The rod of an air cylinder is a ground stainless hexagon, 10 ±0.01 mm across flats. This part guides it and keeps it from rolling.
- Roll: 1 degree each way at most, under 0.2 N m, which must pass on into the aluminium cover.
- Seat in the cover: 15 mm bore. Measured from the nose tip, it starts at 10 mm, behind a short cone from 16 mm, and ends at 21 mm on a shoulder with a 13 mm opening. The rod seal ends at 8.6 mm.
- Sliding speed up to 1.5 m/s, with a 0.2 kg tool hanging on the rod.
- No relubrication in service.
- 20,000 pieces a year.

A hexagonal hole in a plain bearing suits powder pressing: a core rod forms it in one stroke, and 20,000 a year pays for the tool. Sintered bronze also holds its own oil, so nobody has to grease it.

The hole is 10.04 ±0.02 mm as fitted. With the rod's limits the play is 0.01 to 0.07 mm, or 0.7 degrees of roll each way at most. Because pressing in closes the hole, a smooth mandrel holds it to size.

The outside is 15.05 mm, a 0.05 mm press fit. It carries the torque without a key: 1 MPa on the seat at a friction of 0.1 holds about 0.38 N m. The length of 12 mm fills the seat and ends 0.4 mm short of the seal. Over the corners 1.7 mm of wall remains. Each chamfer ends in a 0.15 mm land, which the punches need.

The part in build123d (millimetres):

```python
"""Rod guide. Sintered, sized and soaked in oil; each chamfer ends in a small land, which the punches need.

Its front face, at z = 0, lies 9 mm behind the nose tip; +Z runs into the cylinder."""

from build123d import *

GUIDE_SEAT, GUIDE_LENGTH = 15, 12
GUIDE_PRESS = 0.05  # carries the rod's torque into the cover
GUIDE_PLAY = 0.04  # across flats, as the sizing mandrel leaves it after pressing in: 0.01 to 0.07 at the limits, or 0.7 degrees of roll each way at most
GUIDE_CHAMFER, GUIDE_LAND = 0.35, 0.15
ROD_FLATS = 10  # the rod is ground; polishing rounds its corners a little


def half_section(points):
    """A section to revolve about Z, from (diameter, z) points."""
    with BuildSketch(Plane.XZ) as section:
        with BuildLine():
            Polyline([(d / 2, z) for d, z in points], close=True)
        make_face()
    return section.sketch


def hexagon(flats, z, corner=0):
    """A hexagon across Z, with a corner toward +X."""
    with BuildSketch(Plane.XY.offset(z)) as outline:
        RegularPolygon(flats / 2, 6, major_radius=False)
        if corner:
            fillet(outline.vertices(), corner)
    return outline.sketch


outer_d = GUIDE_SEAT + GUIDE_PRESS
land_d, face_d = outer_d - 2 * GUIDE_LAND, outer_d - 2 * (GUIDE_LAND + GUIDE_CHAMFER)
hole = ROD_FLATS + GUIDE_PLAY
mouth = hole + 2 * GUIDE_LAND
with BuildPart() as guide:
    revolve(half_section([
        (0, 0), (face_d, 0), (land_d, GUIDE_CHAMFER), (outer_d, GUIDE_CHAMFER), (outer_d, GUIDE_LENGTH - GUIDE_CHAMFER),
        (land_d, GUIDE_LENGTH - GUIDE_CHAMFER), (face_d, GUIDE_LENGTH), (0, GUIDE_LENGTH),
    ]), Axis.Z)
    extrude(hexagon(hole, 0), amount=GUIDE_LENGTH, mode=Mode.SUBTRACT)
    for face, land in ((0, GUIDE_CHAMFER), (GUIDE_LENGTH, GUIDE_LENGTH - GUIDE_CHAMFER)):
        loft([hexagon(mouth + 2 * GUIDE_CHAMFER, face), hexagon(mouth, land)], ruled=True, mode=Mode.SUBTRACT)

result = guide.part
```
